- Cover for the small circuit board that works a drone's landing gear. It sits outside on the left leg's housing, in sun, propeller wash and dust.
- Datum: the centre of the board's underside. The board is 56 x 24 x 1.6 mm, with 5 mm corners.
- Holes of 2.7 mm in the board at (-24, 5) and (24, -5) mm. Below it follow a 2.5 mm spacer, a 2 mm cheek and a 2 mm nut.
- Three plugs go in from above, in a field of 21 x 9 mm centred on (-8, -6).
- A push button at (10, -6.5) is pressed with a thin tool; a lamp at (17, -6.5) must be seen.
- Load: handling only.
- 3,000 a year.

Sun decides the material: ASA keeps its colour and toughness outdoors. The shape is a shallow lid with openings and inner bosses, which injection moulding makes in one piece.

The lid drops over the board with 0.3 mm all round and reaches down to its underside, so the edges are covered too. Walls and roof are 1.2 mm. Two 5.2 mm bosses run from the roof to the board and press it onto its spacers; the screws pass through them.

The height of 8.5 mm suits a stock screw. With the 6.5 mm below the board the stack is 15 mm, and an M2.5 x 16 passes the nut by 1 mm. It leaves 5.7 mm above the board for components.

One opening of 22 x 9.6 mm lets all three plugs through. Two 3 mm holes serve button and lamp, small enough that the button isn't pressed by accident.

CAD program (build123d, mm):

```python
"""Board case."""

import math
from functools import cache
from build123d import *

DRAFT = 1
SERVO_HOLES = [(x, y) for x in (-24, 24) for y in (-5, 5)]
LEG_BOARD = (56, 24)
LEG_BOARD_T = 1.6
CASE_H = 8.5
CASE_WALL = 1.2
LEG_BOARD_SCREWS = SERVO_HOLES[1:3]
CASE_PORT, CASE_BUTTON, CASE_LAMP = ((-8, -6), (22, 9.6)), (10, -6.5), (17, -6.5)
CUT = Mode.SUBTRACT


def tan(angle):
    return math.tan(math.radians(angle))


def outline(*corners):
    """A sketch through corners (x, y) or (x, y, radius)."""
    clockwise = sum(a[0] * b[1] - b[0] * a[1] for a, b in zip(corners, corners[1:] + corners[:1])) < 0
    with BuildSketch() as sketch:
        Polygon(*(c[:2] for c in (reversed(corners) if clockwise else corners)), align=None)
        for x, y, radius in (c for c in corners if len(c) == 3):
            fillet(sketch.vertices().sort_by_distance((x, y, 0))[0], radius)
    return sketch.sketch


def oblong(x0, x1, y0, y1, radius=0):
    (x0, x1), (y0, y1) = sorted((x0, x1)), sorted((y0, y1))
    return outline(*((x, y, radius) if radius else (x, y) for x, y in ((x0, y0), (x1, y0), (x1, y1), (x0, y1))))


def centred(size, radius=0, at=(0, 0)):
    return oblong(at[0] - size[0] / 2, at[0] + size[0] / 2, at[1] - size[1] / 2, at[1] + size[1] / 2, radius)


def pad(sketch, start, end, mode=Mode.ADD, plane=Plane.XY, draft=0):
    """Extrudes a sketch between two heights over a plane; with draft it narrows toward the end."""
    extrude(plane.offset(start) * sketch, abs(end - start), dir=plane.z_dir * math.copysign(1, end - start), taper=draft, mode=mode)


def turned(*corners, mode=Mode.ADD, plane=Plane.XY):
    """Revolves a section of (radius, height) about the plane's normal."""
    revolve(plane.location * (Plane.XZ * outline(*corners)), Axis(plane.origin, plane.z_dir), mode=mode)


def pins(d, spots, start, end, plane=Plane.XY, draft=0, mode=Mode.ADD):
    """Round bosses, d across at the start."""
    with BuildPart(mode=Mode.PRIVATE) as pin:
        turned((0, start), (d / 2, start), (d / 2 - abs(end - start) * tan(draft), end), (0, end))
    add([plane * Pos(x, y) * pin.solid() for x, y in spots], mode=mode)


def holes(d, spots, start, end, plane=Plane.XY, draft=0):
    pins(d, spots, start, end, plane, draft, CUT)


@cache
def make_board_case():
    room = (LEG_BOARD[0] + 0.6, LEG_BOARD[1] + 0.6)
    under = CASE_H - CASE_WALL
    with BuildPart() as piece:
        pad(centred((room[0] + 2 * CASE_WALL, room[1] + 2 * CASE_WALL), 6.5), 0, CASE_H, draft=DRAFT)
        fillet(piece.edges().group_by(Axis.Z)[-1], 1.2)
        pad(centred(room, 5.3), 0, under, CUT, draft=DRAFT)
        pins(5.2, LEG_BOARD_SCREWS, under, LEG_BOARD_T, draft=DRAFT)
        holes(2.9, LEG_BOARD_SCREWS, LEG_BOARD_T, CASE_H, draft=0.5)
        pad(centred(CASE_PORT[1], 1, CASE_PORT[0]), under, CASE_H, CUT)
        holes(3, [CASE_BUTTON, CASE_LAMP], under, CASE_H)
    return piece.part


result = make_board_case()
```
